Design the fork that carries a robot's tilting tool body and hides its motor. From the wrist axis: the forearm's flange sits 220 mm behind, with a spigot 88 across and 4 long, eight M6 on a 101 circle and a 4 mm dowel. The body is 100 mm wide at the axis with a drum radius of 67; toward the tool it widens, from 96 mm across at 40 mm from the axis, to a 134 mm round from 64 to 91 mm. Up to 60 mm from the axis its sides are cut flat, 100 mm apart. It tilts 120° each way. Bearing carriers enter from outside: on the belt's side one with a 66 mm spigot, seated 60 mm from the middle plane, with six M4 on a 78 circle; opposite it one with a 73 mm spigot at 66 mm, with eight M5 and four 5 mm dowels on an 83 circle. A 60 mm square motor, 153 long, lies parallel to the axis and 122.4 mm behind it, its flange face at 62 mm, driving a 15 mm belt centred at 83. It hangs from a plate, held by four M5, that slides to tighten the belt. Peak torque is 333 N m, bending at the flange 580 N m. Dusty air, 40 a year.

The shape is mostly hollow, with a fork at one end and a motor room at the other, so it is sand cast in A356-T6 round cores and milled at the neck, cheeks and bearing seats. The fork is milled inside too, scoops and bosses included: the body passes as near as 1.5 mm, and a sand casting of this size may be out by as much.

The outside is 120 mm deep and 196 wide, which takes the motor crosswise and the belt beside it. The cheeks stand 137 mm apart to let the 134 mm tool end swing between them. At the axis round bosses come in to 104 mm, 2 mm off the body on each side, and so shorten the bearings' overhang. Two scoops at the fork's root let the body reach 120°.

Both cheeks have the same recess for a flat cover: one opens the belt, the other the motor's plug. A bare cover wouldn't keep dust out, and round the axis it laps the opening by only 3.5 mm, too little for a seal's groove. So both covers are laid on neutral-curing silicone, spread over the whole lap and renewed whenever they have been off. At the rear a cover that ended 164 mm behind the axis would lap the opening by only 1.4 mm, too little for silicone as well; the recess takes one that reaches 168 mm and laps it by 5.4 mm. The covers' designer is asked for these 4 mm, which make them 218 mm long. Small capped holes above and below let the belt be checked. At the neck each M6 sees at most 2 × 580 / (8 × 0.0505) = 2.9 kN.

CAD program (CadQuery, mm):

```python
"""Wrist housing."""

import math
import cadquery as cq

FOREARM = 1035
WRIST_SWING = 120  # each way from the forearm's line
LEAD = 0.5  # lead-in chamfer of pilots, seats and shaft ends


def polar(radius, angle, about=(0, 0)):
    return about[0] + radius * math.cos(math.radians(angle)), about[1] + radius * math.sin(math.radians(angle))


def bolt_circle(radius, count, start=0, about=(0, 0)):
    return [polar(radius, start + 360 * k / count, about) for k in range(count)]


def both_sides(points):
    return [(p[0], side * p[1]) for p in points for side in (1, -1)]


def level(z):
    return cq.Workplane("XY", origin=(0, 0, z))


def outline(plane, circles, inset=0.0):
    """Draw a string counter-clockwise round circles (x, y, r); r is negative at a hollow and 0 at a sharp corner."""
    circles = [(cq.Vector(x, y, 0), r - inset if r else 0) for x, y, r in circles]
    normals = []
    for (a, ra), (b, rb) in zip(circles, circles[1:] + circles[:1]):
        along, lean = (b - a).normalized(), max(-1, min(1, (ra - rb) / (b - a).Length))
        lean = round(lean) if abs(lean) > 1 - 1e-9 else lean
        normals.append(along * lean + cq.Vector(along.y, -along.x, 0) * math.sqrt(1 - lean * lean))
    here = circles[0][0] + normals[-1] * circles[0][1]
    plane = plane.moveTo(here.x, here.y)
    for k, (centre, r) in enumerate(circles):
        come, leave = normals[k - 1], normals[k]
        begin = centre + come * r
        if (begin - here).Length > 1e-4:
            plane = plane.lineTo(begin.x, begin.y)
        here = centre + leave * r
        if r:
            turn = math.degrees(math.atan2(come.cross(leave).z, come.dot(leave))) % math.copysign(360, r)
            middle = polar(r, math.degrees(math.atan2(come.y, come.x)) + turn / 2, (centre.x, centre.y))
            plane = plane.threePointArc(middle, (here.x, here.y))
    return plane.close()


def corners(points):
    """The circles that round a counter-clockwise polygon of (x, y, corner radius)."""
    circles = []
    for k, (x, y, r) in enumerate(points):
        here = cq.Vector(x, y, 0)
        back, ahead = ((cq.Vector(*points[i % len(points)][:2], 0) - here).normalized() for i in (k - 1, k + 1))
        centre = here + (back + ahead).normalized() * (r / math.sqrt((1 - back.dot(ahead)) / 2))
        circles.append((centre.x, centre.y, math.copysign(r, ahead.cross(back).z)))
    return circles


def mirrored(lower_half):
    """A list of circles or corners on the -y side, from left to right, completed across the x axis."""
    return [*lower_half, *[(x, -y, r) for x, y, r in lower_half[::-1] if y]]


def oblong(x0, x1, half, radius):
    return corners(mirrored([(x0, -half, radius), (x1, -half, radius)]))


def turned(points):
    """A round piece about z, from its (r, z) corners."""
    return cq.Workplane("XZ").polyline(points).close().revolve(360, (0, 0, 0), (0, 1, 0))


COARSE = {3: 0.5, 4: 0.7, 5: 0.8, 6: 1, 8: 1.25, 10: 1.5, 12: 1.75}
DRILL_POINT = 0.3  # height of a 118 degree point over its diameter


# The tools below start at z = 0; a negative depth goes against the normal of the face.
def tapped(size, depth):
    """A blind tapped hole with plain thread and drill point."""
    pitch = COARSE[size]
    core = round(size - pitch + 0.01, 1)
    drilled = abs(depth) + math.ceil(3 * pitch)
    wall = [(0, 0), (size / 2, 0), (size / 2, abs(depth)), (core / 2, abs(depth)), (core / 2, drilled), (0, drilled + DRILL_POINT * core)]
    return turned([(r, math.copysign(z, depth)) for r, z in wall])


def reamed(d, depth):
    return turned([(0, 0), (d / 2, 0), (d / 2, depth), (0, depth + math.copysign(DRILL_POINT * d, depth))])


def bore_seat(radius, depth):
    """A seat with its lead-in chamfer."""
    return turned([(0, 0), (radius + LEAD, 0), (radius, math.copysign(LEAD, depth)), (radius, depth), (0, depth)])


def placed(plane, points, tool):
    return plane.pushPoints(points).eachpoint(lambda loc: tool.val().moved(loc), True)


CLIP_SCREW = 5
DOWEL = (4, 12)
FOREARM_FRONT = 505
TUBE_LENGTH, TUBE_FLANGE = 300, 10
WRIST_NECK_R, WRIST_BORE_R = 65, 44
NECK_DOWEL_R = 53
WRIST_NECK_SCREWS, WRIST_NECK_DOWEL = bolt_circle(50.5, 8, 22.5), [polar(NECK_DOWEL_R, 0)]
WRIST_REAR = FOREARM_FRONT + TUBE_LENGTH + TUBE_FLANGE - FOREARM
WRIST_R, FORK_HALF, FORK_EDGE = 59, 98, 5
FORK_SHOULDER, FORK_ROOT, FORK_GAP = -174, -70, 68.5
FORK_HUB = (53, 52)  # radius and inner face of the bosses in the fork
WRIST_COVER_T, WRIST_COVER_R, WRIST_COVER_REAR = 3, 50, -168  # laps the opening all round, for a bed of silicone
WRIST_COVER_SEAT = FORK_HALF - WRIST_COVER_T
WRIST_COVER = mirrored([(WRIST_COVER_REAR + 5.5, 5.5 - WRIST_COVER_R, 5.5), (0, 0, WRIST_COVER_R)])
WRIST_COVER_SCREWS = both_sides([(-157, 43.5), (-27, 43.5)])
WRIST_CAPS, WRIST_CAP, WRIST_CAP_Z = (-143, -107), (32, 7), 75  # sealing caps over the holes through which the belt is checked
WRIST_CAP_HOLE = 14
MOTOR_FACE = 62
BELT_FLOOR = 73
POCKET_R = 46.5
LEDGE_CORNERS = [(-162.6, -28, 8), (-146, -44, 8), (-88, -44, 8)]
BELT_ROOM = mirrored([*corners([(LEDGE_CORNERS[0][0], 0, 0), *LEDGE_CORNERS, (-75, -35, 8), (-40, -35, 0), (-40, 0, 0)])[1:5],
                      (-math.sqrt((POCKET_R + 4) ** 2 - 39**2), -39, -4), (0, 0, POCKET_R)])
MOTOR_LEDGE = corners(mirrored([*LEDGE_CORNERS, (-79, -37.8, 8)]))
MOTOR_WAY = corners(mirrored([(LEDGE_CORNERS[0][0], -6.5, 5), (-127, -40.5, 5), (-118, -40.5, 3), (-81, -3.5, 3)]))
FLANGE_RELIEF = oblong(-168, -150, 14, 4)  # behind the motor's flange, for the belt's take-up
MOTOR_ROOM = corners(mirrored([(-186, -42, 10), (-117, -42, 6), (-80.5, -4, 3)]))
MOTOR_ROOM_HALF = 50
CABLE_WAY = corners(mirrored([*LEDGE_CORNERS[:2], (-112, -44, 4)]))  # past the motor into the far cheek's room
WRIST_CLIP = (-76, -15.5)
MOTOR_PLATE_SCREWS = both_sides([(-141, 35), (-100, 35)])
CARRIER_SEAT, CARRIER_R, CARRIER_PILOT_R, CARRIER_SCREWS = 60, 44.5, 33, bolt_circle(39, 6)
STUB_SEAT = -66
STUB_PILOT_R = 36.5
STUB_SCREWS = bolt_circle(41.5, 8, 22.5)
CHEEK_DOWELS, CHEEK_DOWEL = bolt_circle(41.5, 4), (5, 16)
WRIST_GAUGE_X, WRIST_GAUGE_D = -5, 5
BODY_R = 67
BODY_CONE = ((48, 40), (BODY_R, 64))


def neck_plane(offset=0):
    return cq.Workplane("YZ", origin=(WRIST_REAR + offset, 0, 0))


def round_end(plane):
    """The neck's circle, parted to suit the edges of the square end."""
    angles = [side + a for side in (0, 180) for a in (-62, -38, 0, 38, 62)]
    radius = WRIST_NECK_R - 0.5
    plane = plane.moveTo(*polar(radius, angles[0]))
    for a, b in zip(angles, angles[1:] + angles[:1]):
        plane = plane.threePointArc(polar(radius, a + (b - a) % 360 / 2), polar(radius, b))
    return plane.close()


def wrist_blank():
    """The outside as it leaves the sand, before the fork is cored out."""
    flank = [(WRIST_R - 1, -FORK_HALF, FORK_EDGE), (WRIST_R + 1, 0, 0), (WRIST_R - 1, FORK_HALF, FORK_EDGE)]  # drafted from the middle
    square = corners(flank + [(-y, -z, r) for y, z, r in flank])
    neck = round_end(neck_plane()).extrude(10)
    shoulder = outline(round_end(neck_plane(10)).workplane(offset=FORK_SHOULDER - WRIST_REAR - 10), square).loft(ruled=True)
    fork = outline(cq.Workplane("YZ", origin=(FORK_SHOULDER, 0, 0)), square).extrude(-FORK_SHOULDER)
    nose = (
        outline(cq.Workplane("XZ"), corners([(0, -FORK_HALF, 0), *flank, (0, FORK_HALF, 0)]))
        .revolve(180, (0, 0, 0), (0, 1, 0))
        .rotate((0, 0, 0), (0, 0, 1), -90)
    )
    return neck.union(shoulder).union(fork).union(nose)


def fork_room():
    """What the tilting body sweeps, between the cheeks and in the two scoops at the fork's root."""
    near, far = BODY_CONE[0][1] - 1.5, BODY_CONE[1][1] - 1.2
    scoop = (
        cq.Workplane("XY")
        .polyline([(near, 0), (near, BODY_CONE[0][0] + 1.2), (far, FORK_GAP - 0.1), (150, FORK_GAP - 0.1), (150, 0)])
        .close()
        .revolve(360, (0, 0, 0), (1, 0, 0))
    )
    room = cq.Workplane("XY", origin=(FORK_ROOT, 0, 0)).box(
        WRIST_R + 25 - FORK_ROOT, 2 * WRIST_R + 40, 2 * FORK_GAP, centered=(False, True, True)
    )
    for side in (1, -1):
        room = room.union(scoop.rotate((0, 0, 0), (0, 0, 1), side * (WRIST_SWING + 0.5)))
    for side in (1, -1):
        room = room.cut(level(side * FORK_HUB[1]).circle(FORK_HUB[0]).extrude(side * (FORK_HALF - FORK_HUB[1])))
    return room


def motor_room():
    return (
        outline(level(-MOTOR_ROOM_HALF), MOTOR_ROOM).extrude(2 * MOTOR_ROOM_HALF)
        .union(outline(level(-FORK_HALF), MOTOR_WAY).extrude(2 * FORK_HALF))
        .union(outline(level(MOTOR_FACE), FLANGE_RELIEF).extrude(-(MOTOR_FACE - MOTOR_ROOM_HALF + 2)))
        .union(outline(level(-BELT_FLOOR - 3), CABLE_WAY, 0.5).extrude(BELT_FLOOR + 5 - MOTOR_ROOM_HALF))
        .union(neck_plane().circle(WRIST_BORE_R - 3).extrude(42))
    )


def make_wrist_housing():
    housing = wrist_blank().cut(fork_room()).cut(motor_room())
    for side in (1, -1):
        housing = housing.cut(outline(level(side * WRIST_COVER_SEAT), WRIST_COVER, -0.3).extrude(side * 5))
        housing = housing.cut(outline(level(side * BELT_FLOOR), BELT_ROOM).extrude(side * (FORK_HALF - BELT_FLOOR)))
    housing = (
        housing.cut(outline(level(MOTOR_FACE), MOTOR_LEDGE).extrude(BELT_FLOOR - MOTOR_FACE))
        .cut(level(CARRIER_SEAT).circle(CARRIER_R + 0.5).extrude(BELT_FLOOR - CARRIER_SEAT))
        .cut(level(-BELT_FLOOR).circle(POCKET_R).extrude(STUB_SEAT + BELT_FLOOR))
        .cut(placed(level(CARRIER_SEAT), [(0, 0)], bore_seat(CARRIER_PILOT_R, -CARRIER_SEAT)))
        .cut(placed(level(STUB_SEAT), [(0, 0)], bore_seat(STUB_PILOT_R, -STUB_SEAT)))
        .cut(placed(neck_plane(), [(0, 0)], bore_seat(WRIST_BORE_R, 5)))
    )
    # sealing caps and the holes under them
    caps = [(x, WRIST_CAP_Z) for x in WRIST_CAPS]
    for side in (1, -1):
        seat = cq.Workplane("XZ", origin=(0, side * WRIST_R, 0))
        floor = cq.Workplane("XZ", origin=(0, side * (WRIST_R - WRIST_CAP[1] + 1), 0))
        housing = housing.cut(placed(seat, caps, bore_seat(WRIST_CAP[0] / 2, side * (WRIST_CAP[1] - 1))))
        housing = housing.cut(floor.pushPoints(caps).circle(WRIST_CAP_HOLE / 2).extrude(side * 17))
    gauge_plane = cq.Workplane("XZ", origin=(0, -WRIST_R, 0))
    return (
        # covers
        housing.cut(placed(level(WRIST_COVER_SEAT), WRIST_COVER_SCREWS, tapped(6, -11)))
        .cut(placed(level(-WRIST_COVER_SEAT), WRIST_COVER_SCREWS, tapped(6, 11)))
        # motor plate
        .cut(placed(level(MOTOR_FACE), MOTOR_PLATE_SCREWS, tapped(5, -14)))
        # carrier and stub, tapped through
        .cut(level(CARRIER_SEAT).pushPoints(CARRIER_SCREWS).circle(4 / 2).extrude(FORK_HUB[1] - CARRIER_SEAT))
        .cut(level(STUB_SEAT).pushPoints(STUB_SCREWS).circle(5 / 2).extrude(-STUB_SEAT - FORK_HUB[1]))
        .cut(placed(level(STUB_SEAT), CHEEK_DOWELS, reamed(CHEEK_DOWEL[0], 9)))
        # gauge
        .cut(placed(gauge_plane, [(WRIST_GAUGE_X, z) for z in (-76, -88)], reamed(WRIST_GAUGE_D, -7)))
        # clip
        .cut(placed(level(-BELT_FLOOR), [WRIST_CLIP], tapped(CLIP_SCREW, 10)))
        # neck
        .cut(placed(neck_plane(), WRIST_NECK_SCREWS, tapped(6, 14)))
        .cut(placed(neck_plane(), WRIST_NECK_DOWEL, reamed(DOWEL[0], 8)))
    )


result = make_wrist_housing()
```
